Between a motor and a robot's forearm, this shaft takes torque from one wheel and passes it to a larger one. Measured forwards from the front face of its rear bearing, the driving wheel's hub (20 mm bore, 6 mm key) lies at 5 to 25 mm. The driven wheel's teeth lie at 36 to 68 mm, and the front bearing at 86 to 98 mm. Both bearings are 17 × 40 × 12 mm; the housing walls stand at −12.5 and 98 mm. The driven wheel has 116 teeth of module 1.5, profile shift −0.4, 99.75 mm away, and must turn 6.8 times slower. It is split, and springs press its halves on opposite flanks with 1.4 kN. Peak torque is 51 N m, at up to 285 rpm in oil. Yearly need: 1,000.

The ratio calls for 17 teeth. A separate pinion this small would leave little metal round a bore, so I cut the teeth into the shaft. A profile shift of +0.4 thickens their roots and matches the wheel's −0.4. The teeth are 34 mm long and overlap the split wheel by 1 mm at each end.

One half of the wheel can press with over 5 kN on a 16 mm face, so the steel is 16MnCr5, case-hardened. Beside the pinion the shaft is 21.5 mm, below the 22.95 mm root, which lets the hob run out.

From there the diameter steps down to each end: 20.03 mm for the keyed wheel, pressed on, and 17.01 mm for the bearings. Every part slides on from its own end to a shoulder, which for the rear bearing is a loose ring. These seats are ground after hardening. Each end stops 0.5 mm inside its bearing's outer face, so the shaft never touches a wall.

That ring is of steel, with 20.1 mm bore, 23 mm outside and 5 mm length, and goes on between the driving wheel's hub and the bearing. The step at the end of the wheel's seat would be too low a shoulder. It is 20.03 mm across, and 19.03 mm inside its chamfer; this bearing needs about 21 mm, and its own rounded corner can reach 19 mm. So I end the wheel's seat 1 mm short of the bearing, inside the ring. The bearing then rests on the ring alone and keeps 0.5 mm to the rear wall.

The part in build123d (millimetres):

```python
"""Countershaft. It lies along z, which runs forwards; the front face of the rear bearing is at z = 108."""

import math
from typing import NamedTuple
from build123d import *

UP = (0, 0, 1)
LEAD = 0.5  # lead-in chamfers
SEAL_RAMP = (2.25, 5)  # ISO 6194: where a shaft enters a lip seal, depth and length of its lead-in
TIGHT = 0.03  # press fits: the shaft is at least this much over its bore
K5 = 0.01  # bearing seats on shafts stand this much over their size
FACE_GROOVES = {1.5: (2, 1.1), 2: (3, 1.5)}  # O-rings in faces, by cord: the groove's width and depth


class Bore(NamedTuple):
    """A round seat or face: the middle of its floor, and its height from there. cored: the opening that is there before. island: what stays standing in it."""
    at: tuple
    out: tuple
    d: float
    height: float
    cored: float = 0
    fit: bool = False
    island: float = 0


class Pocket(NamedTuple):
    """A milled pocket or face: a point of its floor, and its corners (u, v, radius) about that point."""
    at: tuple
    out: tuple
    corners: list
    height: float


class Groove(NamedTuple):
    """An O-ring's groove in a face: a point of that face, and corners (u, v, radius) that its middle line passes spread outside."""
    at: tuple
    out: tuple
    corners: list
    spread: float = 0
    cord: float = 2


class Round(NamedTuple):
    """A turned piece from z = start: its steps as (diameter, up to z), grooves as (root diameter, from z, to z), and the z of each shoulder that enters a lip seal."""
    outside: list
    inside: list = ()
    start: float = 0
    grooves: list = ()
    ramps: list = ()


class Gear(NamedTuple):
    module: float
    teeth: int
    width: float
    shift: float = 0

    @property
    def tip(self):
        return self.module * (self.teeth + 2 + 2 * self.shift)


def plane(at=(0, 0, 0), out=UP, turn=0):
    """The plane through at that looks along out. Its u runs along y on planes that look along x, else along x."""
    c, s = math.cos(math.radians(turn)), math.sin(math.radians(turn))
    return Plane(at, x_dir=(0, c, s) if out[0] else (c, 0, s) if out[1] else (c, s, 0), z_dir=out)


def polar(radius, angle):
    return radius * math.cos(math.radians(angle)), radius * math.sin(math.radians(angle))


def oblong(u0, u1, v0, v1, radius=0):
    return [(u0, v0, radius), (u1, v0, radius), (u1, v1, radius), (u0, v1, radius)]


def centred(size, radius=0):
    return oblong(-size[0] / 2, size[0] / 2, -size[1] / 2, size[1] / 2, radius)


COUNTER_PINION = Gear(1.5, 17, 34, 0.4)
BACKLASH = 0.06  # of the module
BEARINGS = {  # name: designation, bore, outside, width
    "Tube": ("tapered roller bearing 32920 to ISO 355, 100 x 140 x 25", 100, 140, 25),
    "Counter": ("BEARING 6203", 17, 40, 12),
    "Outer shaft": ("BEARING 6005", 25, 47, 12),
    "Inner shaft": ("BEARING 6902", 15, 28, 7),
    "Pinion": ("double-row angular contact bearing 3202, 15 x 35 x 15.9", 15, 35, 15.9),
    "Tilt": ("angular contact bearing 71816, 80 x 100 x 10", 80, 100, 10),
    "Bevel": ("double-row angular contact bearing 3205, 25 x 52 x 20.6", 25, 52, 20.6),
    "Nose": ("tapered roller bearing 32008 X to ISO 355, 40 x 68 x 19", 40, 68, 19),
    "Tail": ("tapered roller bearing 32006 X to ISO 355, 30 x 55 x 17", 30, 55, 17),
}
KEYS = {15: (5, 5, 3, 14), 20: (6, 6, 3.5, 14)}  # DIN 6885 by shaft: width, height, depth in the shaft, length
BULKHEAD = 108
COUNTER_SEAT = 194
COUNTER_FLOOR = COUNTER_SEAT + BEARINGS["Counter"][3]
# The rear bearing rests on a loose steel ring, 20.1 x 23 x 5, against the wheel's hub; the wheel's seat ends 1 inside that ring
COUNTERSHAFT = Round([(17 + K5, BULKHEAD + 1), (20 + TIGHT, 133), (21.5, 177 - COUNTER_PINION.width), (COUNTER_PINION.tip, 177), (21.5, COUNTER_SEAT), (17 + K5, COUNTER_FLOOR - 0.5)], start=96.5)


def outline(corners, on=Plane.XY, inset=0):
    """A face through corners (u, v) or (u, v, radius)."""
    points = [Vector(c[0], c[1]) for c in corners]
    edges, ends = [], []
    for before, here, after, corner in zip(points[-1:] + points, points, points[1:] + points[:1], corners):
        radius = corner[2] if len(corner) > 2 else 0
        a, b = (before - here).normalized(), (after - here).normalized()
        half = math.radians(a.get_angle(b)) / 2
        ends.append((here + a * radius / math.tan(half), here + (a + b).normalized() * radius * (1 / math.sin(half) - 1), here + b * radius / math.tan(half)) if radius else (here,))
    for this, following in zip(ends, ends[1:] + ends[:1]):
        if len(this) > 1:
            edges.append(Edge.make_three_point_arc(*this))
        if (following[0] - this[-1]).length > 1e-6:
            edges.append(Edge.make_line(this[-1], following[0]))
    face = Face(Wire(edges).offset_2d(-inset) if inset else Wire(edges))
    return on * (face if face.normal_at().Z > 0 else -face)


def spin(profile, on=Plane.XY, mode=Mode.ADD):
    """Revolves corners (radius, height) about the plane's normal."""
    revolve(outline(profile, Plane(on.origin, x_dir=on.x_dir, z_dir=-on.y_dir)), Axis(on.origin, on.z_dir), mode=mode)


def contour(shape):
    """The half section of a Round, with a lead-in on each outer corner and a ramp up each slight step. Steps over 0.25 and up to 1.2 high stay sharp."""
    def stairs(steps):
        return [p for (d, z), low in zip(steps, [shape.start] + [z for _, z in steps]) for p in ((d / 2, low), (d / 2, z))]
    top = shape.outside[-1][1]
    inside = list(shape.inside) + ([] if shape.inside and shape.inside[-1][1] == top else [(0, top)])
    points, out = [Vector(p) for p in stairs(shape.outside) + stairs(inside)[::-1]], []
    for before, here, after in zip(points[-1:] + points, points, points[1:] + points[:1]):
        a, b = before - here, after - here
        short, long = sorted((a, b), key=lambda side: side.length)
        if not here.X or b.cross(a).Z <= 0 or LEAD / 2 < short.length <= 2.4 * LEAD:
            out.append(here)
        elif here.Y in shape.ramps and (here.X, here.Y) in stairs(shape.outside):
            out += [here + side.normalized() * SEAL_RAMP[bool(side.Y)] for side in (a, b)]
        elif short.length > LEAD:
            out += [here + a.normalized() * LEAD, here + b.normalized() * LEAD]
        else:
            out.append(here + long.normalized() * 2 * LEAD)
    return [(p.X, p.Y) for p in out]


def turn(shape):
    spin(contour(shape))
    for root, low, high in shape.grooves:
        spin(oblong(root / 2, root / 2 + 3, low, high), mode=Mode.SUBTRACT)


def drilled(holes):
    """Diameter and full depth of the drill that goes first."""
    if holes.kind == "tap":
        return round(holes.d - holes.pitch + 0.01, 1), holes.depth + 2 * holes.pitch
    return (round(holes.d - 0.2, 1), holes.depth + 0.5) if holes.kind == "ream" else (holes.d, holes.depth)


def machine(cuts):
    """Takes holes, bores, pockets and grooves out of the part that is being built."""
    for cut in cuts:
        if isinstance(cut, Pocket):
            extrude(outline(cut.corners, plane(cut.at, cut.out)), cut.height, mode=Mode.SUBTRACT)
        elif isinstance(cut, Groove):
            width, depth = FACE_GROOVES[cut.cord]
            outside, inside = (outline(cut.corners, plane(cut.at, cut.out), side * width / 2 - cut.spread) for side in (-1, 1))
            extrude(outside - inside, -depth, dir=cut.out, mode=Mode.SUBTRACT)
        elif isinstance(cut, Bore):
            r = cut.d / 2
            mouth = [(r, cut.height - LEAD), (r + LEAD, cut.height)] if cut.fit else [(r, cut.height)]
            spin([(cut.island / 2, 0), (r, 0), *mouth, (cut.island / 2, cut.height)], plane(cut.at, cut.out), Mode.SUBTRACT)
        else:
            (core, deep), r = drilled(cut), cut.d / 2
            profile = [(0, -deep - core / 2 / math.tan(math.radians(cut.point / 2))), (core / 2, -deep)]
            profile += [(core / 2, -cut.depth), (r, -cut.depth), (r, 0)] if cut.kind != "drill" else [(r, 0)]
            profile += [(cut.seat[0] / 2, 0), (cut.seat[0] / 2, cut.seat[1]), (0, cut.seat[1])] if cut.seat else [(0, 0)]
            with Locations(*[plane(p, cut.out) for p in cut.at]):
                add(Solid.revolve(outline(profile, Plane.XZ), 360, Axis.Z), mode=Mode.SUBTRACT)


def flank(gear):
    """Points (radius, half angle of the tooth) of a 20 degree involute: root, top of its bevel, foot of the flank, its middle, tip."""
    module, pitch, pressure = gear.module, gear.module * gear.teeth / 2, math.radians(20)
    base, middle = pitch * math.cos(pressure), pitch + gear.shift * module
    involute = lambda r: math.tan(a := math.acos(min(base / r, 1))) - a
    half = lambda r: (math.pi / 2 + 2 * gear.shift * math.tan(pressure) - BACKLASH) / gear.teeth + involute(pitch) - involute(r)
    root, foot = middle - 1.25 * module, max(base, middle - module)
    return [(root, half(foot) + 0.22 * module / root), (root + 0.22 * module, half(root + 0.22 * module)), (foot, half(foot)), (middle, half(middle)), (middle + module, half(middle + module))]


def toothed(gear, low):
    """The outline of spur teeth at z = low; one tooth is centred on +x."""
    points, edges = flank(gear), []
    for k in range(gear.teeth):
        rise, fall, following = ([Vector(*polar(r, 360 * n / gear.teeth + side * math.degrees(a)), low) for r, a in points] for n, side in ((k, -1), (k, 1), (k + 1, -1)))
        for p in (rise, fall):
            undercut = (p[2] - p[1]).length > 0.1 * gear.module
            edges += [Edge.make_line(p[0], p[1]), Edge.make_line(p[1], p[2])] if undercut else [Edge.make_line(p[0], p[2])]
            edges.append(Edge.make_three_point_arc(*p[2:]))
        edges += [Edge.make_line(rise[-1], fall[-1]), Edge.make_line(fall[0], following[0])]
    return Wire(edges)


def tooth_gaps(gear, low=0):
    """Cuts spur teeth or a spline into the blank."""
    extrude(Face(Wire.make_circle(gear.tip / 2 + 2, Plane.XY.offset(low)), [toothed(gear, low)]), gear.width, dir=UP, mode=Mode.SUBTRACT)


def keyseat(d, middle, side=1):
    """DIN 6885 keyseat in a shaft, toward +x or -x."""
    width, _, sunk, length = KEYS[d]
    return Pocket((side * (d / 2 - sunk), 0, middle), (side, 0, 0), centred((width, length), width / 2), sunk + 0.5)


COUNTER_KEY = 123

with BuildPart() as shaft:
    turn(COUNTERSHAFT)
    tooth_gaps(COUNTER_PINION, COUNTERSHAFT.outside[2][1])
    machine([keyseat(20, COUNTER_KEY)])

result = shaft.part
```
